The turning head of a glass robot has a long opening in its underside, through which a fitter unplugs cables. This part closes it. x and y count from the turning axis, on the machined rim.

- Opening: 120 mm wide with round ends, centred at (-240, -230) and (-240, 230). The rim round it is flat and 171 mm wide.
- M5 threads: at x = -313 and -167 for y = -230, -78, 78 and 230, and at (-240, +-303).
- A fixed stop pin passes underneath, 224 to 256 mm from the axis, with its tip 8 mm below the rim. Keep at least 4 mm clear of it.
- A bumper 40 mm across stands at (-127, 203).
- Dust from inside must not fall out; sealant is allowed.
- No load but its own weight.
- Quantity: 150 a year.

The stop pin settles the form. With its tip only 8 mm below the rim, a dished or ribbed cover would be hit, so this one is a flat 3 mm sheet and leaves 5 mm. The given screws all lie clear of the pin's track, so their heads don't matter there.

I use aluminium 5052-H32, cut by laser and painted: light enough to hold overhead with one hand while the first screws go in.

The outline follows the opening with round ends of R85, so it is 170 mm wide and 630 mm long. That gives the sealant a seat of 25 mm all round and stays within the rim. It also passes the bumper with nearly 8 mm to spare.

All ten holes are 5.5 mm. Along the sides the screws are at most 156 mm apart.

The part in build123d (millimetres):

```python
"""Belly cover, drawn with z up: its top, at z = 3, lies against the rim."""

import math
from typing import NamedTuple
from build123d import *

PILLAR = 1400  # centres of both pillar links and both rods
SHOULDER_Y = 230
ARM = 900  # centres of all four arm links
STOCK = 3  # machining stock on castings
SHEET = 3  # flat covers; all covers close on machined rims, with a film of sealant that isn't drawn
LEAD = 0.8  # lead-in chamfer of seats
TOOLING = 6.6  # holes by which iron and steel are screwed to the machine table
PITCH = {4: 0.7, 5: 0.8, 6: 1, 8: 1.25, 10: 1.5, 12: 1.75, 16: 2}
CLEAR = {4: 4.5, 5: 5.5, 6: 6.6, 8: 9, 10: 11, 12: 13.5, 16: 17.5}
UP, DOWN = (0, 0, 1), (0, 0, -1)


def polar(radius, angle, x=0, y=0):
    return x + radius * math.cos(math.radians(angle)), y + radius * math.sin(math.radians(angle))


def bolt_circle(d, count, x=0, y=0, start=None):
    return [polar(d / 2, (180 / count if start is None else start) + 360 * k / count, x, y) for k in range(count)]


def grid(xs, ys):
    return [(x, y) for x in xs for y in ys]


def pairs(*points):
    return [(x, side * y) for x, y in points for side in (1, -1)]


def at(points, z):
    return [(x, y, z) for x, y in points]


def disc(radius, x=0, y=0):
    """An outline is a list of circles (x, y, r), anticlockwise, joined by tangents; a negative r is a hollow."""
    return [(x, y, radius)]


def oblong(x0, x1, y0, y1, r):
    return [(x0 + r, y0 + r, r), (x1 - r, y0 + r, r), (x1 - r, y1 - r, r), (x0 + r, y1 - r, r)]


def symmetric(*circles):
    """An outline from its half below the x axis, given from left to right."""
    return [*circles, *[(x, -y, r) for x, y, r in circles[::-1] if y]]


def arcs(circles, inset=0):
    """Each arc of an outline: centre, signed radius, the angle at which it starts, and its sweep."""
    if len(circles) == 1:
        return [(*circles[0][:2], circles[0][2] - inset, 0, 360)]
    leave = [math.degrees(math.atan2(b[1] - a[1], b[0] - a[0]) - math.acos((a[2] - b[2]) / math.dist(a[:2], b[:2]))) for a, b in zip(circles, circles[1:] + circles[:1])]
    return [(x, y, r - inset, leave[k - 1], (leave[k] - leave[k - 1]) % math.copysign(360, r)) for k, (x, y, r) in enumerate(circles)]


def outline(circles, inset=0, z=0):
    if len(circles) == 1:
        return Face(Wire.make_circle(circles[0][2] - inset, Plane((*circles[0][:2], z))))
    bows = [[(*polar(r, start + sweep * t, x, y), z) for t in (0, 0.5, 1)] for x, y, r, start, sweep in arcs(circles, inset)]
    return Face(Wire([edge for bow, after in zip(bows, bows[1:] + bows[:1]) for edge in (Edge.make_three_point_arc(*bow), Edge.make_line(bow[2], after[0]))]))


def turned(*points):
    """A round piece from its half section (r, z)."""
    with BuildPart() as part:
        with BuildSketch(Plane.XZ):
            with BuildLine():
                Polyline(*points, close=True)
            make_face()
        revolve(axis=Axis.Z)
    return part.part


class Holes(NamedTuple):
    """Like holes; way points out of the metal. kind: drilled, tapped, reamed, flat (a spot face or counterbore) or countersunk."""
    mouths: list
    way: tuple
    d: float
    depth: float
    kind: str = "drilled"
    pitch: float = 0


class Seat(NamedTuple):
    """A bored seat or recess; cored is its diameter as cast, and lead its chamfer."""
    mouth: tuple
    way: tuple
    d: float
    depth: float
    cored: float = 0
    lead: float = 0


def tapped(mouths, way, d, depth, pitch=None):
    return Holes(mouths, way, d, depth, "tapped", pitch or PITCH[d])


def machine(*features):
    """Cuts holes and seats from the piece being built."""
    for cut in features:
        r = cut.d / 2
        if isinstance(cut, Seat):
            mouth = [(r + cut.lead, STOCK + 1), (r + cut.lead, 0), (r, -cut.lead)] if cut.lead else [(r, STOCK + 1)]
            section, mouths = [(0, STOCK + 1), *mouth, (r, -cut.depth), (0, -cut.depth)], [cut.mouth]
        else:
            core, foot = r - cut.pitch / 2, -cut.depth - 3 * cut.pitch
            mouth = [(cut.pitch / 2, 1), (cut.pitch / 2, 0), (r, r - cut.pitch / 2)] if cut.kind == "countersunk" else [(r, 1)]
            end = [(core, -cut.depth), (core, foot), (0, foot)] if cut.kind == "tapped" else [(0, -cut.depth)]
            section, mouths = [(0, 1), *mouth, (r, -cut.depth), *end], cut.mouths
        tool = turned(*section)
        with Locations(*[Location(Plane(mouth, z_dir=cut.way)) for mouth in mouths]):
            add(tool, mode=Mode.SUBTRACT)


class Reducer(NamedTuple):
    """A sealed cycloidal unit, greased for life, with its own moment bearing and a hollow input shaft; lengths count from the output face."""
    flange: float
    case: float
    case_circle: float
    case_screw: int
    case_count: int
    case_thread: float
    flange_from: float
    flange_to: float
    length: float
    output: float
    output_circle: float
    output_screw: int
    output_count: int
    wall: float  # of the link under the output screws
    pilot: float
    shaft: float
    bore: float
    ratio: int  # with the output held; one more with the case held


SMALL = Reducer(174, 140, 158, 8, 8, 16, 11, 23, 60, 116, 94, 10, 8, 16, 70, 40, 30, 80)  # elbows and wrists


def sleeve_seat(gear):
    return gear.bore - 3


class Motor(NamedTuple):
    flange: float
    thickness: float
    pilot: float
    circle: float
    screw: int
    shaft: float
    shaft_length: float
    length: float


LIFT_MOTOR = Motor(180, 18, 114.3, 200, 12, 42, 113, 311)
SWIVEL_MOTOR = Motor(130, 12, 110, 145, 8, 22, 45, 207)
ARM_MOTOR = SWIVEL_MOTOR._replace(length=137)
LIFT_PLATE, LIFT_PLATE_OUTLINE, LIFT_PLATE_SCREWS = 12, oblong(-135, 135, -102, 102, 12), grid((-112, 112), (-85, 85))
MOTOR_PLATE, MOTOR_PLATE_OUTLINE, MOTOR_PLATE_SCREWS = 8, oblong(-68, 68, -84, 84, 8), grid((-38, 38), (-75, 75))
SLOT_TRAVEL, LIFT_PLATE_TOOLING = 3, grid((-112, 112), (-40, 40))
BASE_COVER, BASE_COVER_SCREWS = 165, bolt_circle(308, 6)
PORTS = [(-216, -94), (-216, -42)]  # power and signals
BOX_SIDE_AT = (-74, -246)
CONNECTOR_PLATE = 8
CONNECTOR_OUTLINE = oblong(-90, 90, -68, 68, 6)
CONNECTOR_SCREWS = grid((-70, 0, 70), (-60, 60))
SOCKETS = {"power": (38, PORTS[0][1] - BOX_SIDE_AT[0]), "signal": (-14, PORTS[1][1] - BOX_SIDE_AT[0])}
COVER_EARTH = polar(154, 132)
KNEE_COVER = 167
LOWER_FACE = symmetric((335, -112, 30), (PILLAR - 112, -212, -70), (PILLAR, 0, KNEE_COVER))  # at the covers
COVER_JOINT = 1240
KNEE_COVER_OUTLINE = symmetric((COVER_JOINT + 4, -139, 3), *LOWER_FACE[1:3])
KNEE_COVER_SCREWS = [polar(155, angle, PILLAR) for angle in (-115, -60, 0, 60, 115)] + pairs((COVER_JOINT + 16, 130))
BACK_COVER, BACK_COVER_SCREWS = 140, bolt_circle(260, 6)
BATTERY_EARS = [(1276, 83), (1276, -121)]  # the battery box is screwed on from outside, and the knee cover stays shut while the cells are changed
LEAD_HOLE, GROMMET = (1339, -19), (5, 10, 14, 11, 2.5)  # bore, groove, flange, snap bead, and the thickness of both
ACCESS_COVER = 72
ACCESS_SCREWS = bolt_circle(126, 4)
HUB_COVER, HUB_COVER_SCREWS = 96, bolt_circle(172, 6)
PIN_COVER = 46
PIN_COVER_SCREWS = bolt_circle(74, 4)
BELLY_X = -240
BELLY_COVER = 85
BELLY_OUTLINE = [(BELLY_X, -SHOULDER_Y, BELLY_COVER), (BELLY_X, SHOULDER_Y, BELLY_COVER)]
BELLY_SCREWS = grid((BELLY_X - 73, BELLY_X + 73), (-230, -78, 78, 230)) + pairs((BELLY_X, SHOULDER_Y + 73))
SHOULDER_COVER = 124
SHOULDER_COVER_SCREWS = bolt_circle(228, 8)
HATCH_OUTLINE = oblong(-90, 90, -72, 72, 22)
HATCH_SCREWS = grid((-65, 0, 65), (-62, 62))
SLEEVE_PLATE, SLEEVE_PLATE_SCREWS = 6, pairs((-35, 75))
SLEEVE_PLATE_OUTLINE = symmetric((-35, -74, 9), (0, 0, 28))
ELBOW_CAP = 101
ELBOW_CAP_SCREWS = bolt_circle(180, 6)
WRIST_COVER_OUTLINE = symmetric((670, -58, 24), (ARM, 0, 97))
WRIST_COVER_SCREWS = pairs((660, 66), (790, 81), polar(86, 60, ARM)) + [polar(86, 0, ARM)]
HAND_COVER_OUTLINE = oblong(365, 545, -74, 8, 16)
HAND_COVER_SCREWS = grid((378, 455, 532), (-64, -2))


def holes_of(points, d):
    return [disc(d / 2, x, y) for x, y in points]


def slots_of(points, d):
    return [[(x - SLOT_TRAVEL, y, d / 2), (x + SLOT_TRAVEL, y, d / 2)] for x, y in points]


FLATS = {
    "base cover": (disc(BASE_COVER), holes_of(BASE_COVER_SCREWS, CLEAR[5]) + holes_of([COVER_EARTH], CLEAR[6]), SHEET),
    "knee cover": (KNEE_COVER_OUTLINE, holes_of(KNEE_COVER_SCREWS + BATTERY_EARS, CLEAR[5]) + holes_of([LEAD_HOLE], GROMMET[1]), SHEET),
    "back cover": (disc(BACK_COVER), holes_of(BACK_COVER_SCREWS, CLEAR[5]), SHEET),
    "access cover": (disc(ACCESS_COVER), holes_of(ACCESS_SCREWS, CLEAR[5]), SHEET),
    "belly cover": (BELLY_OUTLINE, holes_of(BELLY_SCREWS, CLEAR[5]), SHEET),
    "shoulder cover": (disc(SHOULDER_COVER), holes_of(SHOULDER_COVER_SCREWS, CLEAR[5]), SHEET),
    "hatch": (HATCH_OUTLINE, holes_of(HATCH_SCREWS, CLEAR[5]), SHEET),
    "elbow cap": (disc(ELBOW_CAP), holes_of(ELBOW_CAP_SCREWS, CLEAR[5]), SHEET),
    "wrist cover": (WRIST_COVER_OUTLINE, holes_of(WRIST_COVER_SCREWS, CLEAR[5]), SHEET),
    "hand cover": (HAND_COVER_OUTLINE, holes_of(HAND_COVER_SCREWS, CLEAR[5]), SHEET),
    "hub cover": (disc(HUB_COVER), holes_of(HUB_COVER_SCREWS, CLEAR[5]), SHEET),
    "pin cover": (disc(PIN_COVER), holes_of(PIN_COVER_SCREWS, CLEAR[5]), SHEET),
    "lift motor plate": (LIFT_PLATE_OUTLINE, slots_of(LIFT_PLATE_SCREWS, CLEAR[10]), LIFT_PLATE),
    "motor plate": (MOTOR_PLATE_OUTLINE, slots_of(MOTOR_PLATE_SCREWS, CLEAR[6]), MOTOR_PLATE),
    "connector plate": (CONNECTOR_OUTLINE, [], CONNECTOR_PLATE),
    "sleeve plate": (SLEEVE_PLATE_OUTLINE, holes_of(SLEEVE_PLATE_SCREWS, CLEAR[6]), SLEEVE_PLATE)}


def motor_cuts(motor, thick):
    return {"pilot": Seat((0, 0, 0), DOWN, motor.pilot, thick + 1, motor.pilot - 4, LEAD), "threads": tapped(at(bolt_circle(motor.circle, 4), 0), DOWN, motor.screw, thick + 1)}


PLATE_CUTS = {"lift motor plate": {**motor_cuts(LIFT_MOTOR, LIFT_PLATE), "tooling": Holes(at(LIFT_PLATE_TOOLING, 0), DOWN, TOOLING, LIFT_PLATE + 1)}, "motor plate": motor_cuts(ARM_MOTOR, MOTOR_PLATE), "sleeve plate": {"pilot": Seat((0, 0, 0), DOWN, sleeve_seat(SMALL), SLEEVE_PLATE + 1, sleeve_seat(SMALL) - 2, LEAD)},
              "connector plate": {"screws": Holes(at(CONNECTOR_SCREWS, CONNECTOR_PLATE), UP, CLEAR[5], CONNECTOR_PLATE + 1),
                                  **{name: tapped(at([SOCKETS[name]], CONNECTOR_PLATE), UP, d, CONNECTOR_PLATE + 1, 1.5) for name, d in (("power", 50), ("signal", 25))}}}
name = "belly cover"

shape, cutouts, thick = FLATS[name]
with BuildPart() as plate:
    with BuildSketch():
        add(outline(shape))
        add([outline(cutout) for cutout in cutouts], mode=Mode.SUBTRACT)
    extrude(amount=thick)
    machine(*PLATE_CUTS.get(name, {}).values())

result = plate.part
```
